This upright plate closes the rear of an animatronic head's turning neck, carries the control board and anchors the rod that nods the head. Positions are from the neck's mid-plane and the top of the 2 mm ABS platform. The platform is 92 mm wide, with notches 12.2 × 2.2 mm in its rear edge at 26 to each side. Two 2 mm side plates meet the front face at 5 to 7 on each side. The 95 × 59 mm board stands 6 mm behind on four 8 mm spacers: two on the mid-plane, 4.4 and 44.4 up, where it is held, and two at 29 each side, 20.4 up. The rod's lug, 2 mm thick with a tang 8 mm high, comes in from the front at 32 right, 25.4 up, with a 13 × 14 mm pad beside it toward the middle, reaching 35.4 up. It pulls or pushes vertically with 27 N, 11 mm ahead of the plate. The head's tail strikes the front face on the mid-plane, 46 to 52 up, with 20 N. We build 20 a year.

Everything here attaches to one upright plane, so a single laser-cut sheet of 2 mm ABS does the job and cements to the platform and side plates.

It is as wide as the platform, 92 mm, up to 24.4 mm high. From there its shoulders slope in to 16 mm wide at 56.4 mm. That narrow top still reaches 4 mm above the place where the head's tail strikes, and the cemented side plates hold it there, 5 to 7 mm from the middle, with their joints in tension. Two 12 mm tabs drop into the platform's notches.

The lug's tang passes through a closed slot of 2.2 × 8.2 mm, so the rod's 27 N bears on the slot's end and not on cement alone. The shoulder stays high enough there to back the whole pad, which helps resist the rod's moment of 27 × 11 = 297 N mm. Two 2.3 mm pilot holes on the mid-plane continue those in the spacers and take 2.9 mm tapping screws for the board.

CAD program (build123d, mm):

```python
"""Back plate, seen from behind. Heights (y) are from the table, so the platform's top is at 69.6."""

from build123d import *

SHEET = 2
SLOT_PLAY = 0.2  # a tab in its slot
PILOT = 2.3
HORN_TOP = 17
DECK_Z = 50
NECK_FLOAT = 0.6  # the platform lies on the thrust ring, and the horn that turns it may stand so much higher or lower
PLATFORM_LOW = DECK_Z + HORN_TOP + NECK_FLOAT
PLATFORM_Z, PLATFORM_R = PLATFORM_LOW + SHEET, 46
BACK_OUTLINE = [(-PLATFORM_R, PLATFORM_Z), (PLATFORM_R, PLATFORM_Z), (PLATFORM_R, 94), (8, 126), (-8, 126), (-PLATFORM_R, 94)]
TAB = 12
BACK_TABS = (-26, 26)
LUG_X = 31
LUG_HOLE = (-36, 98)
BOARD_Z = 93
BOARD_SCREWS = [(0, 21), (0, -19)]


def holes(places, d):
    """Round holes in the sketch that is being drawn."""
    with BuildSketch(mode=Mode.PRIVATE) as pattern:
        with Locations(*places):
            Circle(d / 2)
    return pattern.sketch


def shifted(places, by):
    return [(x + by[0], y + by[1]) for x, y in places]


with BuildPart() as plate:
    with BuildSketch():
        Polygon(*BACK_OUTLINE, align=None)
        with Locations(*[(x, PLATFORM_Z - SHEET / 2) for x in BACK_TABS]):
            Rectangle(TAB, SHEET)
        with Locations((LUG_X + SHEET / 2, LUG_HOLE[1] - 3)):
            Rectangle(SHEET + SLOT_PLAY, 8 + SLOT_PLAY, mode=Mode.SUBTRACT)
        add(holes(shifted(BOARD_SCREWS, (0, BOARD_Z)), PILOT), mode=Mode.SUBTRACT)
    extrude(amount=SHEET)

result = plate.part
```
